- Beds a bare corrugated steel hose in its clamp, without metal rubbing on metal.
- Datum: the hose's axis, z up, y across.
- Hose: 21.7 mm over the crests, one crest every 3.5 mm. Its ends already carry nuts, so the cushion must go on from the side.
- It stands on a flat plate at z = -12.
- Two standoffs, 7.1 mm in diameter, rise from the plate at y = -19.5 and 19.5 to z = -7.42.
- A steel band, 5 mm wide and 0.76 mm thick, arches over it at 13.24 mm inside radius, drops straight down at the sides and ends in 10 mm eyes on the standoffs. The band must not shift along the hose.
- The next clamp's centre is 62 mm away.
- Sideways push from the hose: up to 550 N at proof pressure.
- 5 to 70 °C, possible drips of glycol. 4,000 a year.

Soft, wetted now and then by glycol and needed in thousands: compression-moulded EPDM.

The bore is 20.7 mm, 0.5 mm tight a side on the crests, so the hose is gripped once the band closes. At 18 mm wide it covers five crests. A 1.5 mm slit through the floor lets it open over the hose, and the plate below then covers the slit.

Outside it is an arch of 14 mm radius with an ear on each side, out to 25.5 mm. The band lies in a channel 0.76 mm deep, flush with the rubber, and so cannot walk along the hose. Under each eye the ear is 4.58 mm thick, exactly the standoff's height. The screw's force therefore goes into metal, and the rubber is not crushed. The ears' 7.1 mm holes fit round the standoffs and locate the cushion sideways. Outer edges are rounded for the mould.

The model, in OpenSCAD:

```openscad
// Saddle cushion.

$fn = 96;

CUSHION_BORE = 20.7;
CUSHION_R = 14;
CUSHION_W = 18;
CUSHION_EDGE = 1.2;
BAND_T = 0.76;
BAND_W = 5;
BAND_BEND = 1;
EYE_D = 10;
SCREW_HOLE = 4.5;
SLIT = 1.5;
SADDLE_FLOOR = 12;
SADDLE_SCREW = 19.5;
EAR_END = 25.5;
EAR_R = 4;
EAR_BLEND = 2.5;
LUG_END = 21;
BRACKET_T = 3.42;
STANDOFF_D = 7.1;  // self-clinching, M4; the bands' eyes are drawn down on them
STANDOFF_L = 8;
EAR_TOP = STANDOFF_L - BRACKET_T + BAND_T - SADDLE_FLOOR;
SADDLE_EYES = [[0, -SADDLE_SCREW], [0, SADDLE_SCREW]];
eps = 0.01;

// Points of an arc about c, from angle a to angle b.
function arc(c, r, a, b) =
    let (n = round(abs(b - a) * $fn / 360))
    [for (i = [0:n]) let (t = a + (b - a) * i / n) c + r * [cos(t), sin(t)]];

// An arch with two ears, inset from the cushion's outside.
module saddle_block(inset, blend) {
    r = CUSHION_R - inset;
    top = EAR_TOP - inset;
    rotate([90, 0, 90])
        linear_extrude(CUSHION_W, center = true)
            polygon(concat(
                [[-EAR_END, -SADDLE_FLOOR], [-EAR_END, top]],
                arc([-r - blend, top + blend], blend, -90, 0),
                arc([0, 0], r, 180, 0),
                arc([r + blend, top + blend], blend, 180, 270),
                [[EAR_END, top], [EAR_END, -SADDLE_FLOOR]]
            ));
}

// A disc across the cushion, with rounded rims.
module arch_disc() {
    h = CUSHION_W / 2;
    e = CUSHION_EDGE;
    rotate([0, 90, 0])
        rotate_extrude()
            polygon(concat(
                [[0, -h]],
                arc([CUSHION_R - e, e - h], e, -90, 0),
                arc([CUSHION_R - e, h - e], e, 0, 90),
                [[0, h]]
            ));
}

// The hollow between arch and ear, flared to round the cushion's edges.
module blend_cutter() {
    h = CUSHION_W / 2;
    e = CUSHION_EDGE;
    rotate([0, 90, 0])
        rotate_extrude()
            polygon(concat(
                [[0, -h - eps], [EAR_BLEND + e, -h - eps]],
                arc([EAR_BLEND + e, e - h], e, 270, 180),
                arc([EAR_BLEND + e, h - e], e, 180, 90),
                [[EAR_BLEND + e, h + eps], [0, h + eps]]
            ));
}

// A corner of the ears, with a rounded top edge.
module ear_corner() {
    e = CUSHION_EDGE;
    rotate_extrude()
        polygon(concat(
            [[0, -SADDLE_FLOOR], [EAR_R, -SADDLE_FLOOR]],
            arc([EAR_R - e, EAR_TOP - e], e, 0, 90),
            [[0, EAR_TOP]]
        ));
}

// The saddle with its outer edges rounded.
module rounded_saddle() {
    blend_y = CUSHION_R + EAR_BLEND;
    blend_z = EAR_TOP + EAR_BLEND;

    // ears
    hull()
        for (x = [-1, 1], y = [-1, 1])
            translate([x * (CUSHION_W / 2 - EAR_R), y * (EAR_END - EAR_R), 0])
                ear_corner();

    // foot of the arch
    difference() {
        translate([-CUSHION_W / 2, -blend_y, -SADDLE_FLOOR])
            cube([CUSHION_W, 2 * blend_y, blend_z + SADDLE_FLOOR]);
        for (y = [-blend_y, blend_y])
            translate([0, y, blend_z])
                blend_cutter();
    }

    // arch
    intersection() {
        hull()
            for (z = [0, blend_z])
                translate([0, 0, z])
                    arch_disc();
        translate([0, 0, EAR_TOP + 2 * CUSHION_R])
            cube(4 * CUSHION_R, center = true);
    }
}

// The room of a strip with round eyes that lies on the saddle's core.
module band_room(eyes) {
    difference() {
        translate([0, 0, EAR_TOP - 2 * BAND_T])
            linear_extrude(4 * CUSHION_R) {
                square([BAND_W, 2 * eyes[len(eyes) - 1][1] + SCREW_HOLE], center = true);
                for (p = eyes)
                    translate(p)
                        circle(d = EYE_D);
            }
        saddle_block(BAND_T, BAND_BEND + BAND_T);
    }
}

// The bore, and the slit by which a cushion opens.
module cushion_bore(slit_turn, length = CUSHION_W + 2 * eps) {
    rotate([0, 90, 0])
        cylinder(d = CUSHION_BORE, h = length, center = true);
    rotate([slit_turn, 0, 0])
        translate([-length / 2, 0, -SLIT / 2])
            cube([length, LUG_END, SLIT]);
}

module cushion() {
    difference() {
        rounded_saddle();
        band_room(SADDLE_EYES);
        cushion_bore(-90);
        for (p = SADDLE_EYES)
            translate(p)
                cylinder(d = STANDOFF_D, h = 4 * CUSHION_R, center = true);
    }
}

cushion();
```
